A robot's forearm has a long, round-ended tray on each side, in which a toothed belt runs. An aluminium cover closes each tray, and this part seals the joint against grinding dust. The datum is the tray's centre.

- Tray: 88 mm wide, its end arcs centred at ±167.5 along the length.
- Cover: the same arcs, 108 mm wide outside; nothing should show beyond it.
- Ten M4 screws: at ±55.8 and ±167.5 along, each 49 to both sides, and one at each end, ±216.5 on the centre line.
- Tightened, the two faces stand 0.85 mm apart.
- Some grease and oil mist; covers come off for belt service.
- 800 a year.

Oil mist rules out natural rubber, so the gasket is NBR. Sheet of 1 mm in a gap of 0.85 is squeezed by 15%, which closes the joint without bending a thin cover between its screws.

The outline runs 1.25 mm inside the cover's all round, and is 105.5 wide and 440.5 long overall. The inner edge is 87 wide, half a millimetre inside the tray's edge all round, so the forearm's machined rim is covered from the tray outward. The band is 9.25 mm wide. Holes of 4.5 leave about 3 mm of rubber on the tray's side of each screw and 1.5 mm outside it, and the screws also hold the soft ring in place.

The outline is smaller than the cover because rubber keeps its volume: squeezed from 1 mm to 0.85, the band spreads from 9.25 to about 10.9 mm, which is some 0.8 mm on each side, and a little more at mid-thickness. That fits in the 1.25 mm. Cut to the cover's own 108 by 443, the band would be 10.5 mm wide, and some 0.9 mm of it would show beyond the cover all round.

Everything is flat and of one thickness. At 800 a year a steel-rule die pays off: it cuts outline, window and all ten holes in one stroke, so they always lie true to each other. The shape is symmetrical, and fits either side and either way round.

The model, in FreeCAD:

```python
"""Side gasket."""

import FreeCAD as App
import Part
from FreeCAD import Vector

FOREARM = 640
CLEARANCE = {3: 3.4, 4: 4.5, 5: 5.5, 6: 6.6, 8: 9, 10: 11, 12: 12.5}


def grid_of(xs, ys):
    return [(x, y) for k, x in enumerate(xs) for y in ys[::-1 if k % 2 else 1]]


def slot(span, width, height):
    x, r = span / 2, width / 2
    outline = Part.Wire([
        Part.LineSegment(Vector(-x, -r, 0), Vector(x, -r, 0)).toShape(),
        Part.Arc(Vector(x, -r, 0), Vector(x + r, 0, 0), Vector(x, r, 0)).toShape(),
        Part.LineSegment(Vector(x, r, 0), Vector(-x, r, 0)).toShape(),
        Part.Arc(Vector(-x, r, 0), Vector(-x - r, 0, 0), Vector(-x, -r, 0)).toShape(),
    ])
    return Part.Face(outline).extrude(Vector(0, 0, height))


GASKET = 1
GASKET_ROOM = 1.25  # from the outline to the cover's edge, for the squeezed rubber to spread into
FORE_HEIGHT = 108
FORE_START = 305
TRAY_WIDTH = 88
COVER_SPAN = FOREARM - FORE_START
COVER_RIM = (FORE_HEIGHT + TRAY_WIDTH) / 4
COVER_SCREW_D = 4
COVER_SCREWS = [(-COVER_SPAN / 2 - COVER_RIM, 0),
                *grid_of([COVER_SPAN * (k / 3 - 0.5) for k in range(4)], (-COVER_RIM, COVER_RIM)),
                (COVER_SPAN / 2 + COVER_RIM, 0)]

gasket = slot(COVER_SPAN, FORE_HEIGHT - 2 * GASKET_ROOM, GASKET)
gasket = gasket.cut(slot(COVER_SPAN, TRAY_WIDTH - 1, GASKET))
for x, y in COVER_SCREWS:
    gasket = gasket.cut(Part.makeCylinder(CLEARANCE[COVER_SCREW_D] / 2, GASKET, Vector(x, y, 0)))

result = gasket
Part.show(result)
```
